- Locks the dust bin into the back of a robot cleaner; a finger pushes it down to free the bin.
- Datum: the spring's upright axis, at the underside of the bin's 2 mm cover.
- Guide in the bin: 23.2 mm wide at the spring's seat, from 5.3 mm ahead to 7.1 mm behind; its walls have 0.6 degrees of draft, so it is 23.8 mm wide under the cover.
- The bin's rear wall is open to the finger, about 20.4 mm wide at the narrowest and 21.5 mm down; its outside is 9.1 mm behind.
- Slot in the cover: 14.6 mm wide, from 2.0 to 6.6 mm behind.
- The robot's rim to catch: inner face 6.7 mm behind, lower edge 2.5 mm above the datum. The bin slides in forward under it and should lock by itself.
- Spring: 5.5 mm outside, 4.6 mm inside, 12 mm long as fitted, on a seat 29.5 mm down; about 3 N.
- A seal pushes the bin back with 8 N; a tug adds 30 N.
- Dusty; used daily.
- 30,000 a year.

The latch slides in plastic without grease for years, so it is acetal, injection moulded.

A block 23 mm wide and 17.5 mm high fills the guide with about 0.2 mm per side at its foot and 0.4 mm at its top, and the spring holds its top against the cover. A hook 14 mm wide rises through the slot, just inside the rim, to 3 mm above the rim's lower edge. A push of 4 mm takes it 1 mm clear.

The hook's front slopes at about 47 degrees, so the rim presses it down as the bin slides in. Its back is upright, so pulling can't open it. A load of 38 N about 4 mm above the root makes 152 N mm on a section of 14 by 4.1 mm, or 4 MPa. The hook stands on the hollow's 2 mm roof, which is weaker: the same moment on 14 by 2 mm makes 16 MPa, still far below acetal's yield at about 60 MPa.

From behind, the block is hollowed 11.5 mm deep, 16.4 mm wide and 13.5 mm high. The finger fits in and presses on its floor, and the walls stay near 2 to 3 mm. A 4 mm peg underneath centres the spring.

The part in CadQuery (millimetres):

```python
"""Bin latch, drawn where it sits in the robot: the brief's datum is at (0, 165.5, 75.5), z is up and +y is behind."""

import cadquery as cq

SEAM = 78
THIN = 2
DRAFT = 0.6
COVE = 1.2
BIN_TOP = 75.5
LATCH_X = 11.5
LATCH_Y = (160.3, 171.3)
LATCH_Z = 58
LATCH_SPRING_Y = 165.5
LID_TOP = BIN_TOP + THIN

front, back = LATCH_Y
height = BIN_TOP - LATCH_Z
middle = (BIN_TOP + LATCH_Z) / 2

# The body narrows both ways from the spring's plane
latch = (
    cq.Workplane("XZ", origin=(0, LATCH_SPRING_Y, middle))
    .rect(2 * LATCH_X, height)
    .extrude(LATCH_SPRING_Y - front, taper=DRAFT)
    .faces("<Y")
    .edges("|Z")
    .fillet(COVE)
)
rear = (
    cq.Workplane("ZX", origin=(0, LATCH_SPRING_Y, middle))
    .rect(height, 2 * LATCH_X)
    .extrude(back - LATCH_SPRING_Y, taper=DRAFT)
)
step = (
    cq.Workplane("ZX", origin=(0, back, middle))
    .rect(height - 0.2, 2 * (LATCH_X - 1.5))
    .extrude(2.5)
)

# Pocket, open at the back
opening = cq.Sketch().rect(2 * (LATCH_X - 3.3), height - 2 * THIN).vertices().fillet(2)
pocket = (
    cq.Workplane("XZ", origin=(0, back + 2.5, middle))
    .placeSketch(opening)
    .extrude(back + 2.5 - (front + THIN), taper=DRAFT)
)

# Hook, with drafted sides
hook_sides = (
    cq.Workplane("XZ", origin=(0, back + 0.6, (BIN_TOP - 2 + SEAM + 4) / 2))
    .rect(14, SEAM + 4 - (BIN_TOP - 2))
    .extrude(4.6, taper=DRAFT)
)
hook = (
    cq.Workplane("YZ")
    .polyline(
        [
            (back - 3.5, BIN_TOP - 1),
            (back - 3.5, LID_TOP),
            (back - 0.2, SEAM + 3),
            (back + 0.6, SEAM + 3),
            (back + 0.6, BIN_TOP - 1),
        ]
    )
    .close()
    .extrude(8, both=True)
    .intersect(hook_sides)
)

# Spring peg
peg = cq.Workplane("XY", origin=(0, LATCH_SPRING_Y, LATCH_Z - 3)).circle(4 / 2).extrude(4)

result = latch.union(rear).union(step).cut(pocket).union(hook).union(peg)
```
